This upright joins a ceiling robot's top flange to its shoulder ring and carries 390 N m of twist, 740 in a crash; both neighbours are aluminium, with weld recesses 165.6 mm across whose floors lie 506.5 mm apart. An electronics drawer 100 wide and 339 high, its foot 141 above the lower end, must pass out toward 76°; its lowest 40 are only 66 wide and its top 21 only 32. Three curved covers must lie flush, since the arm's hood passes 5 mm away: a 3 mm load-bearing door (364 high, 104° wide, centred 311 up at 76°, 44 M3), a filter cover (104 high, 104° wide, 72 up at 90°, six M3) and a hatch (130 high, 70° wide, 245 up at 180°, six M3), the last two 2.5 mm thick on 0.85 mm of squeezed gasket. Sockets go through the wall: M20 x 1.5 at 139° and M16 x 1.5 at 158°, 457 up; M14 x 1 at 139° and M16 x 1.5 at 158°, 485 up. Their flanges are 26, 22, 19 and 22 across, in that order. The hall is dry; 120 are needed a year.

The tube has to be stiff in twist although a drawer must leave through its side. I take 6061 tube with a thicker wall, sawn to 506.5, and turn it to 165 outside and 149 inside, which leaves 8 mm of wall; extruded tube of this size can come 0.9 mm over its nominal diameter and then wouldn't enter the recesses. Turned, it fits them with 0.6 mm of play, and it welds to its neighbours.

The door's window is 104 x 344, just over the drawer's size, with R 25 corners because shear flows round them. The drawer's narrow ends pass between these corners: the window is 73 wide level with its foot, 2 above the lower edge, and 77 level with its top, 3 below the upper one. The door closes the section again, so it lies bare on its seat, which is milled 3 mm deep for the sheet alone. That leaves 5 mm of wall for the 44 M3 threads.

The filter and hatch seats are 3.35 deep, for 2.5 of sheet and 0.85 of gasket, and leave 4.65 mm for their threads. Their windows are 104 x 84 and 65 x 106.

Each socket gets a flat spot face 1.5 deep, as a flange can't seal on a round wall. The 6.5 mm left there takes the socket's thread directly, without nuts inside.

CAD program (FreeCAD, mm):

```python
"""Column tube. It is built with z = 0 at its lower end; the heights in the constants count from 27 below that."""

import math
import FreeCAD as App
import Part
from FreeCAD import Vector


class Panel:
    def __init__(self, facing, z, h, angle, seat, gap, window, edge, corner, rows, across):
        self.facing, self.z, self.h, self.angle = facing, z, h, angle
        self.seat, self.gap = seat, gap
        self.window, self.edge, self.corner = window, edge, corner
        self.rows, self.across = rows, across


class Socket:
    def __init__(self, facing, z, d, flange):
        self.facing, self.z, self.d, self.flange = facing, z, d, flange


GAP = 2  # between links
GASKET_SET = 0.85
SHEET_GAP = 0.8  # round laser-cut pieces; outlasts their 0.3 and the coats


def polar(r, angle):
    return r * math.cos(math.radians(angle)), r * math.sin(math.radians(angle))


FLANGE_Z = 532
COLUMN_D, COLUMN_WALL = 165, 8
COLUMN_BORE = COLUMN_D - 2 * COLUMN_WALL
SOCKET_TOP = 1.5
SOCKET_FOOT = 5
FOOT_T = 15
FOOT_Z = GAP + FOOT_T
TUBE_Z = FOOT_Z + FOOT_T - SOCKET_FOOT
TUBE_L = FLANGE_Z + SOCKET_TOP - TUBE_Z
PANEL_T = 2.5  # hatch and filter cover; they lie sunk in their seats, with countersunk screws
PANEL_R, PANEL_SCREW_SIDE, PANEL_SCREW_EDGE, RECESS_SIDE = 5, 4, 6, 0.6  # curved covers; what lies at their sides is in degrees
RECESS_R = COLUMN_D / 2 - PANEL_T - GASKET_SET
WINDOW_R, BAY_FACING, BAY_ANGLE, BAY_WINDOW, BAY_CORNER = 6, 76, 52, 104, 25  # the electronics' bay opens to the far side
DOOR_T = 3
DOOR_GAP = 1.4  # keeps the door's edge off the round that the cutter leaves in its recess
HATCH = Panel(facing=180, z=272, h=130, angle=35, seat=RECESS_R, gap=SHEET_GAP, window=65, edge=12, corner=WINDOW_R,
              rows=3, across=0)  # cells
INLET = Panel(facing=90, z=99, h=104, angle=BAY_ANGLE, seat=RECESS_R, gap=SHEET_GAP, window=BAY_WINDOW, edge=10, corner=BAY_CORNER,
              rows=3, across=0)  # filter mat and the J1 motor's plugs
DOOR = Panel(facing=BAY_FACING, z=338, h=364, angle=BAY_ANGLE, seat=COLUMN_D / 2 - DOOR_T, gap=DOOR_GAP, window=BAY_WINDOW, edge=10, corner=BAY_CORNER,
             rows=15, across=7)  # the drawer's way out, and the air's
PANELS = (HATCH, INLET, DOOR)
MAINS = Socket(facing=139, z=484, d=20, flange=26)
NETWORK = Socket(facing=158, z=484, d=16, flange=22)
STOP = Socket(facing=158, z=512, d=16, flange=22)
AIR = Socket(facing=139, z=512, d=14, flange=19)
SOCKETS, SPOT_DEPTH, SPOT_ROOM = (MAINS, NETWORK, STOP, AIR), 1.5, 1


def disc(d, z0, z1):
    return Part.makeCylinder(d / 2, z1 - z0, Vector(0, 0, z0))


def radial(r, angle, z):
    """A place on a cylinder about the z axis; its own z points outward."""
    return App.Placement(Vector(*polar(r, angle), z), App.Rotation(Vector(0, 0, 1), Vector(*polar(1, angle), 0)))


def curved_sheet(r, t, h, half_angle, corner):
    """A sheet bent to the inside radius r about the z axis; its middle faces -x."""
    sheet = Part.makeCylinder(r + t, h, Vector(0, 0, -h / 2), Vector(0, 0, 1), 2 * half_angle)
    sheet.rotate(Vector(0, 0, 0), Vector(0, 0, 1), 180 - half_angle)
    sheet = sheet.cut(disc(2 * r, -h / 2 - 1, h / 2 + 1))
    return sheet.makeFillet(corner, [e for e in sheet.Edges if abs(e.Length - t) < 1e-4])


def panel_place(p):
    return App.Placement(Vector(0, 0, p.z), App.Rotation(Vector(0, 0, 1), p.facing - 180))


def panel_holes(p):
    """A cover's screws, as angle and height from its middle."""
    span, wide = p.h - 2 * PANEL_SCREW_EDGE, p.angle - PANEL_SCREW_SIDE
    sides = [(side * wide, span * (k / (p.rows - 1) - 0.5)) for side in (-1, 1) for k in range(p.rows)]
    return sides + [(wide * (2 * k / (p.across + 1) - 1), end * span / 2) for end in (-1, 1) for k in range(1, p.across + 1)]


def on_panel(r, points):
    return [radial(r, 180 + angle, z) for angle, z in points]


def recess_sizes(p):
    """Height, half angle and corner of a cover's recess."""
    return p.h + 2 * p.gap, p.angle + RECESS_SIDE * p.gap / SHEET_GAP, PANEL_R + p.gap


def panel_window(p):
    h = p.h - 2 * p.edge
    box = Part.makeBox(COLUMN_D, p.window, h, Vector(-COLUMN_D, -p.window / 2, -h / 2))
    return box.makeFillet(p.corner, [e for e in box.Edges if e.BoundBox.XLength > COLUMN_D / 2])


def socket_place(s):
    return radial(COLUMN_D / 2 - SPOT_DEPTH, s.facing, s.z)


foot = App.Placement(Vector(0, 0, -TUBE_Z), App.Rotation())
tube = disc(COLUMN_D, 0, TUBE_L).cut(disc(COLUMN_BORE, 0, TUBE_L))
for p in PANELS:
    place = foot * panel_place(p)
    tube = tube.cut(curved_sheet(p.seat, COLUMN_WALL, *recess_sizes(p)).transformed(place.toMatrix()))
    tube = tube.cut(panel_window(p).transformed(place.toMatrix()))
    screw_hole = disc(3, -COLUMN_WALL, COLUMN_WALL)  # M3
    tube = tube.cut([screw_hole.transformed((place * screw).toMatrix()) for screw in on_panel(p.seat, panel_holes(p))])
for s in SOCKETS:
    place = foot * socket_place(s)
    tube = tube.cut(disc(s.flange + SPOT_ROOM, 0, COLUMN_WALL).transformed(place.toMatrix()))
    tube = tube.cut(disc(s.d, -1.5 * COLUMN_WALL, 1.5 * COLUMN_WALL).transformed(place.toMatrix()))  # the socket's thread

result = tube
Part.show(result)
```
